This one joins a small gearmotor to the worm case of a torch oscillator, and must come off together with the motor for service. 300 a year.

Datum: the case's top face on the worm's axis. The face reaches 18.5 to the left, 40.5 to the right and 20.5 to front and back. The worm's bearing, 22 outside in a 22.01 bore, ends 3 down, with a shim, 18 x 22, on its outer ring: 0.2 as drawn, and picked from 0.1 to 0.4 to take out the end play. That ring must be clamped against 670 N of thrust. The worm ends 2 up, with a nut 13 across flats, and takes the motor's 4 mm D-shaft in a bore 11 deep.

The motor is 25 in diameter, with a 7 mm pilot 2.5 high, two M3 holes 17 apart and a shaft 14 long. A can, 32 outside, covers it and has an M30 x 1 thread inside, 9 long. A sensor lead, 1.5 thick, leaves the case by a 4.1 hole, 13.5 to the right of the axis and 7 to the back, and must end up in the can.

Bearing, motor and can share one axis, so spigot, pocket and thread are turned from 6061; the 35 x 41 outline and the holes are milled.

The spigot, 21.98 in diameter and 2.8 long, fills the space above the shim and clamps the bearing's outer ring. Four M4 screws take the thrust, 168 N each. They stand 19.8 from the axis, where their heads just miss the can.

Inside the spigot, an 18 mm recess clears the worm's nut. The motor sits 5.5 up in a 25.4 pocket, on a web 3 thick with a 7 mm pilot hole. Its shaft then reaches 10.5 into the worm and simply slides out. Its two M3 screws go in from below with countersunk heads; room for them cuts through the spigot's ring in two places.

The boss is 8 high with the M30 x 1 thread and a 2 mm relief below it. A 3.5 hole at its edge leads the sensor's wire up beside the motor.

The part in CadQuery (millimetres):

```python
"""Motor flange. Its spigot clamps the top bearing's outer ring; it lifts off with the motor, whose shaft slides out of the worm."""

from math import cos, radians, sin
import cadquery as cq

BOTH = (-1, 1)
CLEAR = {2.5: 2.9, 3: 3.4, 4: 4.5, 5: 5.5, 6: 6.6, 8: 8.5, 10: 10.5}
sunk = 0.1  # countersunk heads lie this far under the face
slip = 0.02
lead_in = 0.5
TOP_BEARING = (8, 22, 11)
case_l = 41
case_z = (-20, 27)
top_bearing_z = 13
SHIM = (18, 22, 0.2)
flange_w, flange_t, flange_r, FLANGE_HOLES = 35, 3, 4, [(sx * 11, sy * 16.5) for sx in BOTH for sy in BOTH]
motor_seat = 5.5
lead_r = 13.5
lead_way = 27
lead_hole = 3.5
can_thread = 30
boss_h = 8
swing_motor_d = 25
swing_motor_holes = 17


def polar(r, angle):
    return r * cos(radians(angle)), r * sin(radians(angle))


boss_relief, motor_pilot, head_room = 2, 7, 7
flange_spigot, flange_recess = case_z[1] - top_bearing_z - TOP_BEARING[2] - SHIM[2], motor_seat - flange_t

plate = (
    cq.Workplane("XY")
    .box(flange_w, case_l, flange_t, centered=(True, True, False))
    .edges("|Z")
    .fillet(flange_r)
)
spigot = (
    cq.Workplane("XY")
    .circle((TOP_BEARING[1] - slip) / 2)
    .extrude(-flange_spigot)
    .faces("<Z")
    .chamfer(lead_in)
)
root = can_thread / 2 - 0.75
boss = (
    cq.Workplane("XY", origin=(0, 0, flange_t))
    .circle(root)
    .extrude(boss_relief)
    .faces(">Z")
    .workplane()
    .circle(can_thread / 2)
    .extrude(boss_h - boss_relief)
    .faces(">Z")
    .chamfer(0.7)
)
flange = plate.union(spigot).union(boss)

# From the top: screw holes, lead hole and the motor's seat
flange = (
    flange.copyWorkplane(cq.Workplane("XY", origin=(0, 0, flange_t + boss_h)))
    .pushPoints(FLANGE_HOLES)
    .hole(CLEAR[4])
    .pushPoints([polar(lead_r, lead_way)])
    .hole(lead_hole)
    .pushPoints([(0, 0)])
    .hole(swing_motor_d + 0.4, flange_t + boss_h - motor_seat)
)

# From below: the recess, with room for the motor screws' heads
flange = (
    flange.copyWorkplane(cq.Workplane("YX", origin=(0, 0, -flange_spigot)))
    .pushPoints([(0, 0)])
    .hole(SHIM[0], flange_spigot + flange_recess)
    .rarray(swing_motor_holes, 1, 2, 1)
    .hole(head_room, flange_spigot + flange_recess)
)

# From the recess: the motor's pilot and its ISO 10642 screws
flange = (
    flange.copyWorkplane(cq.Workplane("YX", origin=(0, 0, flange_recess)))
    .pushPoints([(0, 0)])
    .hole(motor_pilot, flange_t)
    .rarray(swing_motor_holes, 1, 2, 1)
    .cskHole(CLEAR[3], 2 * (1.12 * 3 + sunk), 90, flange_t)
)

result = flange
```
